This part lifts the noose of a choker mouse trap and holds it up against the mouse's neck. Each trap has two, so 120,000 a year.

Take x from the entrance's centre line, y back from the front face, z up from the block's flat top. The block is softwood, solid only from y = 52 to its rear face at y = 64. The next spring's centre is 40 mm away.

The noose hangs by two eyes, 2 mm inside, at x = ±10.5. They must be at y = 29.5, z = 37 when sprung, and at y = 13, z = 7.2 when set. A holding bar of 1.4 mm wire then lies along the centre line, over the spring at y = 11, and must not wander sideways. We want 8 to 12 N there; a thumb sets it with 15 N at most. It may stay set for weeks, indoors.

The noose has to rise level, so one wire forms two coils with a bridge between their arms. It is 1.4 mm spring steel, bent on a wire former. The coils are of opposite hand, and both wind tighter as the bridge goes down.

The two noose positions make a turn of about 50 degrees on arms 42 mm long. Six turns of 7 mm mean diameter in each coil give about 9 N·mm per degree for the pair, so 450 N·mm, or 10.7 N at the bridge. The stress inside the coils is near 980 MPa, a little over half of the wire's strength.

The bridge's rounded corners are ears for the noose's eyes, and its middle dips to centre the bar. The pointed tails go 16.5 mm into the solid wood at the rear, where each presses with about 3.9 MPa as a rigid pin, 46.5 mm behind the bar's push. The coils stand 0.5 mm above the block, so that they can't lever the tails out. At about 37.5 mm wide, the spring clears its neighbour.

CAD program (FreeCAD, mm):

```python
"""Spring, as it stands when sprung.

The origin is the middle of the coils' axis: x = 0, y = 53, z = 4.7 in the brief.
HEIGHT is the block's; it and COIL_Z count from the block's base.
"""

import math

import FreeCAD as App
import Part
from FreeCAD import Vector

HEIGHT = 41
SPRING_WIRE, SPRING_BEND = 1.4, 2.1
COIL_R, COIL_PITCH, COIL_TURNS, COIL_SPLAY = 3.5, 1.5, 6, 15
COIL_GAP = 0.5  # the coils stand clear of the wood, so that they can't lever their tails out
COIL_X = 13.5
COIL_Z = HEIGHT + COIL_GAP + COIL_R + SPRING_WIRE / 2
TAIL_DEPTH, TAIL_POINT = 16.5, 0.5  # pointed tails, driven to the floor of their pilot holes
KNEE, KNEE_R = 3, 4  # each arm rises from its coil, then bends forward
ARM_ANGLE, NECK_X, NECK_REACH = 49.5, 6.5, 35
BRIDGE_CORNER, BRIDGE_REACH, BRIDGE_DIP = 13, 42, 2  # the dip centres the holding bar


def on_arm(x, reach, sag=0):
    """A point of the spring's arms, from the middle of the coils' axis."""
    turn = App.Rotation(Vector(1, 0, 0), -ARM_ANGLE)
    return turn.multVec(Vector(x, -reach, COIL_R - sag))


def coil_path():
    """The coil on the right, from its tail at the outer end to its arm."""
    width = COIL_TURNS * COIL_PITCH
    seat = App.Placement(
        Vector(width / 2, 0, 0),
        App.Rotation(Vector(0, 1, 0), Vector(0, 0, -1), Vector(-1, 0, 0)),
    )
    splay = App.Placement(Vector(COIL_X, 0, 0), App.Rotation(Vector(0, 0, 1), COIL_SPLAY))
    helix = Part.makeHelix(COIL_PITCH, width, COIL_R, 0, True)
    helix.Placement = splay * seat
    return helix.Edges[0].Curve.toShape()


def fillet_polyline(points, radii):
    """The edges of an open polyline, with a radius for each of its inner corners."""
    edges, start = [], points[0]
    for before, corner, after, radius in zip(points, points[1:], points[2:], radii):
        back, ahead = (before - corner).normalize(), (after - corner).normalize()
        half = back.getAngle(ahead) / 2
        setback = radius / math.tan(half)
        arc_start, arc_end = corner + back * setback, corner + ahead * setback
        middle = corner + (back + ahead).normalize() * (radius / math.sin(half) - radius)
        edges.append(Part.makeLine(start, arc_start))
        edges.append(Part.Arc(arc_start, middle, arc_end).toShape())
        start = arc_end
    edges.append(Part.makeLine(start, points[-1]))
    return edges


def spring_path():
    """A left-hand and a right-hand coil, which wind tighter as the bridge is pressed down."""
    coil = coil_path()
    coil_start, coil_end = coil.firstVertex().Point, coil.lastVertex().Point
    tail = Part.makeLine(coil_start + Vector(0, 0, HEIGHT - TAIL_DEPTH - COIL_Z), coil_start)
    arm = [
        coil_end,
        coil_end + Vector(0, 0, KNEE),
        on_arm(NECK_X, NECK_REACH),
        on_arm(BRIDGE_CORNER, BRIDGE_REACH),
    ]
    other_arm = [Vector(-p.x, p.y, p.z) for p in reversed(arm)]
    bridge = fillet_polyline(
        [*arm, on_arm(0, BRIDGE_REACH, BRIDGE_DIP), *other_arm],
        [KNEE_R, *[SPRING_BEND] * 5, KNEE_R],
    )
    other_coil, other_tail = (e.mirror(Vector(0, 0, 0), Vector(1, 0, 0)) for e in (coil, tail))
    return Part.Wire([tail, coil, *bridge, other_coil, other_tail])


path = spring_path()
diameter = SPRING_WIRE
point = TAIL_POINT

profile = Part.Wire(Part.makeCircle(diameter / 2, path.OrderedVertexes[0].Point))
wire = path.makePipeShell([profile], True, True)
ends = [face for face in wire.Faces if isinstance(face.Surface, Part.Plane)]
result = wire.makeChamfer(point, [edge for face in ends for edge in face.Edges])

Part.show(result)
```
